A drive in a server is held by a lever that springs open when this button is pressed with a fingertip.

Datum: y rearwards from the shut lever's face, z from the bay's floor.
- The button turns on a 1.5 mm pin at y 6.8, z 29, in a channel 6.8 mm wide whose back wall is at y 9.8.
- The lever's face ends at z 28. Behind it a tongue, 4.4 mm wide, rises to z 29.3 with its front at y 1.65. The button must hold this tongue from moving forward, and clear it after 15 degrees of turn, where the carrier stops the button.
- A shutting lever must lift the button by itself.
- A coil spring, 1.8 mm inside and 8.2 mm long as fitted, pushes forward from the back wall at z 32.6 with about 4 N. At rest the button needs a stop against it.
- Neighbouring buttons are 12 mm apart.
- At most 30 N of finger force. Flame-retardant; 6,000 a year.

Pressing above the pivot swings the front of the button upwards, so its lower edge can be the latch. That edge, at z 28.4, overlaps the tongue by 0.9 mm. At 15 degrees it has risen by 1.4 mm and is clear. A bevel on the edge's front lets the shutting tongue lift it.

I mould the button in flame-retardant PC-ABS, parted down the middle, with half a degree of draft on the face. The face is 9.4 mm wide and 1.6 mm thick. Three raised ribs show where to press. On the lowest, 1.1 mm above the pivot, the finger needs 4 × 3.6 / 1.1 = 13 N, and less on the others.

A 3 mm wide arm joins the face to a hub 6 mm wide, which fits the channel with play. The hub's hole is 1.65 mm, free on the pin. The arm runs on past the hub to a tail that rests on the back wall and is the stop at rest. A 1.6 mm peg holds the spring.

The model, in FreeCAD:

```python
"""Release button."""

import math

import FreeCAD as App
import Part
from FreeCAD import Vector

DRAFT = 0.5
DRIVE_T = 9.5
FACE_W = 9.4
BACK_Y = (9.8, 11.5)
KEY_PIVOT = (6.8, 29)
KEY_T = 1.6
KEY_Z = (28.4, 34.8)
KEY_SPRING_Z = 32.6
HINGE_D = 1.5

X = Vector(1, 0, 0)


def row(first, pitch, count):
    return [first + pitch * k for k in range(count)]


def polygon_face(points):
    return Part.Face(Part.makePolygon(points + points[:1]))


def drafted(profile, width):
    """Draws the convex, counter-clockwise (y, z) profile out to both sides of the parting plane x = 0."""
    inset = width / 2 * math.tan(math.radians(DRAFT))
    count = len(profile)
    base = [Vector(0, py, pz) for py, pz in profile]
    # inward normal of the side that starts at each point
    normals = [X.cross(base[(i + 1) % count] - base[i]).normalize() for i in range(count)]
    end = []
    for i in range(count):
        before, after = normals[i - 1], normals[i]
        shift = (before + after) * (inset / (1 + before.dot(after)))
        end.append(base[i] + shift + X * (width / 2))

    faces = [polygon_face(base), polygon_face(end)]
    for i in range(count):
        j = (i + 1) % count
        faces.append(polygon_face([base[i], base[j], end[j], end[i]]))
    half = Part.makeSolid(Part.makeShell(faces))
    return half.fuse(half.mirror(Vector(0, 0, 0), X))


y, z = KEY_PIVOT
button = drafted(
    [(0.6, KEY_Z[0]), (KEY_T, KEY_Z[0]), (KEY_T, KEY_Z[1]), (0.4, KEY_Z[1]), (0, KEY_Z[1] - 0.4), (0, KEY_Z[0] + 0.6)],
    FACE_W,
)
for at, width in zip(row(30.1, 1.65, 3), (4.1, 3.7, 3.3)):
    button = button.fuse(Part.makeBox(width, 0.5, 0.7, Vector(-width / 2, -0.3, at - 0.35)))

# the arm; its tail rests on the carrier's back
arm_profile = [(1, 29.7), (4.2, 29.7), (y - 1, z - 1.3), (BACK_Y[0] - 0.05, 26.2), (BACK_Y[0] - 0.05, 27.4), (y + 0.8, 31), (1, 31)]
arm = polygon_face([Vector(-1.5, py, pz) for py, pz in arm_profile]).extrude(X * 3)
hub = Part.makeCylinder(1.8, 6, Vector(-3, y, z), X)
spring_peg = Part.makeCylinder(0.8, 1.4, Vector(0, KEY_T - 0.2, KEY_SPRING_Z), Vector(0, 1, 0))
hinge_hole = Part.makeCylinder((HINGE_D + 0.15) / 2, 2 * DRIVE_T, Vector(-DRIVE_T, y, z), X)

result = button.fuse(arm).fuse(hub).fuse(spring_peg).cut(hinge_hole).removeSplitter()
Part.show(result)
```
